This housing forms the front foot of a countertop food machine and catches spills under its turntable. Datum: table axis and counter; x right, y rear, z up, in mm.

- Base plate: z 22 to 25, front edge y -139, sides x ±150, front corners rounded at radius 98. M4 screws come from below at (±70, ±35).
- Sheet wall behind: y 110, stepping back to y 140 between x ±97.
- On the axis: bearing housing 42 in diameter up to z 62, then a 20 mm shaft. A V-seal needs a flat face at z 70, 29 across.
- Turntable: reaches down to z 62 within radius 123; its rim, radius 137.5, is at z 77.5.
- Cam ring: radius 94 to 116, underside z 56, with a 6.4 hole at (0, -110) and a 4.4 wide radial slot at (0, 110).
- Front cover: stands at z 76. Its inner edges, x ±147.6 at y 76, splay 8 degrees rearward and need centring within 0.8.
- Load: 125 N down at (-97, 32).
- Wet; 2,400 yearly.

Spills, a curved front and many seats in one part point to a moulding. Flame-retardant ABS with 3 mm walls does it.

The top lies at z 76. A round well, 127 mm in radius, sinks to z 56 and takes the cam ring and the table's hanging parts. Round the shaft the floor rises to a boss at z 70, so liquid must stand 14 mm deep before it reaches the seal. The shaft hole is 21.5 mm.

Four screw bosses run from the well's floor down to the base plate. One stands 27 mm from the pressing point and takes most of that load down to the base plate. They are cored to the floor, which limits sink marks, and hold threaded inserts.

Two tapered pegs, 6 and 4 mm, place the cam ring. Two lugs 3 mm high centre the cover and follow its 8 degree splay. The rear wall follows the stepped sheet with at least 0.3 mm to spare, and is notched over the base plate. Everything draws upward, parted at the foot.

The model, in build123d:

```python
"""Base nose."""

import functools
import math
from build123d import *

WALL = 3
INSIDE_R, ROOT_R = WALL / 2, 1  # inside corners of the mouldings, and roots of their bosses and ribs
HALF = 160
NOSE_FRONT = -146
SPLIT_Y = 110  # front mouldings end, side panels begin
BASE_Z, BASE_T = 22, 3
FLOOR_Z = BASE_Z + BASE_T
NOSE_Z, WELL_Z, WELL_R = 76, 56, 127
SOLE_Y, SOLE_SPLAY, LUG_YS, LUG_PLAY = 19.5, 8, (76, 102), 0.8  # the cover stands on two soles, whose edges splay from here and meet the nose's lugs
TABLE_FLANGE_R = 137.5
CAM_PEGS = [(0, -110, 6), (0, 110, 4)]  # x, y, diameter; the smaller one stands in a slot
NOSE_BOSS_R, NOSE_BOSS_Z, NOSE_SCREWS = 29, 70, [(sx * 70, sy * 35) for sx in (-1, 1) for sy in (-1, 1)]
FRAME_X = 150
BAY_HALF = 97
BAY_Y = 140
CUT = Mode.SUBTRACT
KEEP = Mode.INTERSECT
UP = (Align.CENTER, Align.CENTER, Align.MIN)


def level(z):
    """The plane at height z: x, y; it faces up."""
    return Plane.XY.offset(z)


def tan(degrees):
    return math.tan(math.radians(degrees))


def polar(radius, degrees):
    return radius * math.cos(math.radians(degrees)), radius * math.sin(math.radians(degrees))


def round_corners(sketch, corners):
    """Rounds the open sketch's corners (x, y, radius)."""
    for x, y, radius in corners:
        fillet(sketch.vertices().sort_by_distance((x, y, 0))[0], radius)


def outline(*points):
    """A polygon; a third number rounds that corner."""
    area = sum(a[0] * b[1] - b[0] * a[1] for a, b in zip(points, points[1:] + points[:1]))
    with BuildSketch() as sketch:
        Polygon(*[p[:2] for p in (points if area > 0 else points[::-1])], align=None)
        round_corners(sketch, [p for p in points if len(p) > 2 and p[2] > 0])
    return sketch.face()


def mirrored(*points):
    """The polygon of a right half and its mirror image."""
    return outline(*points, *[(-p[0], *p[1:]) for p in points[::-1] if p[0] != 0])


def oblong(u0, u1, v0, v1, radius=0):
    return outline((u0, v0, radius), (u1, v0, radius), (u1, v1, radius), (u0, v1, radius))


def discs(d, places=((0, 0),)):
    """A pattern of holes or pins."""
    with BuildSketch() as sketch:
        with Locations(*places):
            Circle(d / 2)
    return sketch.sketch


def profile(*points):
    """A (radius, z) half section, to be revolved round the z axis."""
    return Plane.XZ * outline(*points)


def prism(plane, face, depth, draft=0):
    """The face drawn out from its plane, narrowing by the draft."""
    with BuildPart() as part:
        extrude(plane * face, depth, taper=draft)
    return part.solid()


def peg(plane, at, d, height, draft=0):
    """A round peg that stands on the plane (or hangs from it) and narrows by the draft."""
    stand = Plane(plane.from_local_coords(at), plane.x_dir, plane.z_dir * math.copysign(1, height))
    with BuildPart(stand) as part:
        if draft:
            Cone(d / 2, d / 2 - abs(height) * tan(draft), abs(height), align=UP)
        else:
            Cylinder(d / 2, abs(height), align=UP)
    return part.solid()


def turned(*points):
    """The (radius, z) profile swept round the z axis."""
    with BuildPart() as part:
        revolve(profile(*points))
    return part.solid()


def both(solid):
    """The solid and its twin on the left."""
    return [solid, solid.mirror(Plane.YZ)]


def round_new(builder, radius=INSIDE_R, where=lambda edge: True):
    """Rounds the edges along which the last body met the part."""
    fillet(builder.edges(Select.NEW).filter_by(where), radius)


def sole_x(y):
    """Inner edge of the front cover's right sole."""
    return TABLE_FLANGE_R + 2.2 + (y - SOLE_Y) * tan(SOLE_SPLAY)


def nose_plan(radii, half, inset):
    """Round front through polar radii at steps of 15 degrees, and straight sides."""
    right = [polar(r - 1.1 * inset, -90 + 15 * k) for k, r in enumerate(radii)] + [(half - inset, 28)]
    with BuildSketch() as sketch:
        with BuildLine():
            Spline(*[(-x, y) for x, y in right[:0:-1]], *right)
            Polyline(right[-1], (half - inset, BAY_Y + 10), (inset - half, BAY_Y + 10), (inset - half, 28))
        make_face()
    return sketch.face()


@functools.cache
def nose_form(inset):
    i = inset
    foot, top = (-NOSE_FRONT, 150, 162, 172.5, 173, 164.5, HALF), (143, 143, 143, 143, 143, 144.5, 149)
    rear = mirrored((200, -200), (200, SPLIT_Y - 0.3 - i), (BAY_HALF - 0.5 - i, SPLIT_Y - 0.3 - i, INSIDE_R + i), (BAY_HALF - 0.5 - i, BAY_Y - 0.3 - i, 5 - i))
    well = turned((NOSE_BOSS_R + 2 - i, WELL_Z - i, INSIDE_R + i), (WELL_R - 1 + i, WELL_Z - i, 3 + i), (WELL_R + i, NOSE_Z + 1), (0, NOSE_Z + 1), (0, NOSE_BOSS_Z - i), (NOSE_BOSS_R - i, NOSE_BOSS_Z - i, INSIDE_R + WALL - i))
    with BuildPart() as form:
        loft([level(BASE_Z - i) * nose_plan(foot, HALF, i), level(BASE_Z + 7) * nose_plan(foot, HALF - 0.1, i + 0.2), level(NOSE_Z - i) * nose_plan(top, HALF - 1 - i / 4, i * 0.75)], ruled=True)
        extrude(level(BASE_Z - 4) * rear, 70, taper=0.6, mode=KEEP)
        if i == WALL:
            corners = [form.edges().sort_by_distance((side * HALF, SPLIT_Y, z))[0] for side in (-1, 1) for z in (BASE_Z + 2, WELL_Z)]
            fillet(form.faces().sort_by(Axis.Z)[-1].edges() + corners, INSIDE_R)
        add(well, mode=CUT)
        round_new(form, 2 + WALL - i)
    return form.solid()


def nose_rear_notch():
    """Keeps the rear wall 0.5 clear of the base plate's top."""
    return prism(level(BASE_Z - 1), oblong(-FRAME_X - 1, FRAME_X + 1, SPLIT_Y - 6, BAY_Y + 2), BASE_T + 1.5, 5)


with BuildPart() as nose:
    add(nose_form(0))
    add(nose_form(WALL), mode=CUT)
    add(nose_rear_notch(), mode=CUT)
    extrude(level(NOSE_BOSS_Z) * discs(21.5), -WALL, mode=CUT)
    for at in NOSE_SCREWS:
        add(peg(level(WELL_Z - 2), at, 10, FLOOR_Z - WELL_Z + 2, 1))
        round_new(nose, ROOT_R)
        add([peg(level(FLOOR_Z), at, 5, 6.5), peg(level(FLOOR_Z + 6.5), at, 5, WELL_Z - WALL - FLOOR_Z - 6.5, 0.8)], mode=CUT)
    for x, y, d in CAM_PEGS:
        add(peg(level(WELL_Z), (x, y), d, WALL, 3))
    lug = outline(*[(sole_x(y) - LUG_PLAY - back, y, 1) for back, ys in ((0, LUG_YS), (WALL, LUG_YS[::-1])) for y in ys])
    add(both(prism(level(NOSE_Z), lug, WALL, 5)))  # lugs that centre the front cover

result = nose.part
```
